- Plunger of a nitrogen strut: gas pushes it out to help lift a robot's arm.
- Datum: the end face of the rear eye, against which the part seats.
- Eye: M36 x 2 thread, 25 mm deep.
- Barrel's end face: 111 to 245 mm from the datum over the stroke. The gland reaches from 20 mm outside that face to 40 mm inside.
- Gland and seal: for a 50 mm rod.
- Barrel bore: 62 mm, from 30 to 208 mm inside the face. The part must be guided there and be unable to leave the barrel.
- Guide band: 9.7 mm wide, 1.5 thick, 61.85 outside.
- Gas must pass freely to both sides of the guide. Speed to 0.27 m/s.
- Gas: 165 to 340 bar, 0.73 litres at full length outside this part. Force should rise as little as possible.
- 400 a year.

A 50 mm rod at 340 bar pushes with 1,963 mm² × 34 MPa = 67 kN. 42CrMo4 takes that and can be induction-hardened, ground and hard-chromed for the seal. Rod and piston are turned as one piece.

A 32 mm hole, 240 mm deep from the piston's end, adds 0.19 litres of gas. As an ideal gas, the pressure then rises 1.4 times over the stroke instead of 1.6. The 9 mm wall sees 81 MPa of hoop stress.

The piston starts 287 mm from the shoulder and is 15 mm long. It stops 1.8 mm short of the gland at full length, and 17 mm inside the bore's far end when pushed in. Its steel is 61.4 mm across, so only the band touches. Four 2.5 mm holes pass the displaced gas at about 15 m/s.

The push goes through the shoulder at 85 MPa, so the M36 thread only holds the parts together.

The model, in CadQuery:

```python
"""Balancer rod."""

import cadquery as cq

BARREL_BORES = (56, 62)
THREAD_LONG = 24
RELIEF = 4
ROD_D = 50
ROD_THREAD = (36, 2)
ROD_LONG = 287
PISTON = 15
GUIDE_BAND, BAND_PLAY, PISTON_PLAY = (9.7, 1.5), 0.15, 0.6  # width and thickness; the band runs in the honed bore, and the piston's steel stays off it
GAS_WAYS = (53.5, 4, 2.5)  # circle, count and diameter of the holes through the piston
ROD_BORE = (32, 240)  # more room for the gas, which flattens its force


def bar_section(d, z0, z1, lead):
    """The outside of a round step, with both its edges broken."""
    return [(d / 2 - lead, z0), (d / 2, z0 + lead), (d / 2, z1 - lead), (d / 2 - lead, z1)]


BAND_D, BAND_Z = BARREL_BORES[1] - BAND_PLAY, ROD_LONG + PISTON / 2


def rod_section():
    """From the shoulder on the rear eye. The piston only stops the rod and carries the guide band: gas lies on both its sides."""
    r, piston, thread = (ROD_D - 0.05) / 2, (BARREL_BORES[1] - PISTON_PLAY) / 2, ROD_THREAD[0] / 2
    floor, half = BAND_D / 2 - GUIDE_BAND[1], GUIDE_BAND[0] / 2 + 0.1
    lands = bar_section(2 * piston, ROD_LONG, ROD_LONG + PISTON, 0.5)
    return [(thread - 1, -THREAD_LONG), (thread, 1 - THREAD_LONG), (thread, -RELIEF), (thread - 1.6, -RELIEF), (thread - 1.6, 0), (r - 1, 0), (r, 3), (r, ROD_LONG),
            *lands[:2], (piston, BAND_Z - half), (floor, BAND_Z - half), (floor, BAND_Z + half), (piston, BAND_Z + half), *lands[2:]]


(d, deep), end = ROD_BORE, ROD_LONG + PISTON
circle, count, gas_d = GAS_WAYS

result = (
    cq.Workplane("XZ")
    .polyline([(d / 2, end), (d / 2, end - deep), (0, end - deep), (0, -THREAD_LONG), *rod_section()])
    .close()
    .revolve(360, (0, 0, 0), (0, 1, 0))
)

gas_ways = (
    cq.Workplane("XY", origin=(0, 0, end))
    .polarArray(circle / 2, 0, 360, count)
    .circle(gas_d / 2)
    .extrude(-(PISTON + 0.5))
)

result = result.cut(gas_ways)
```
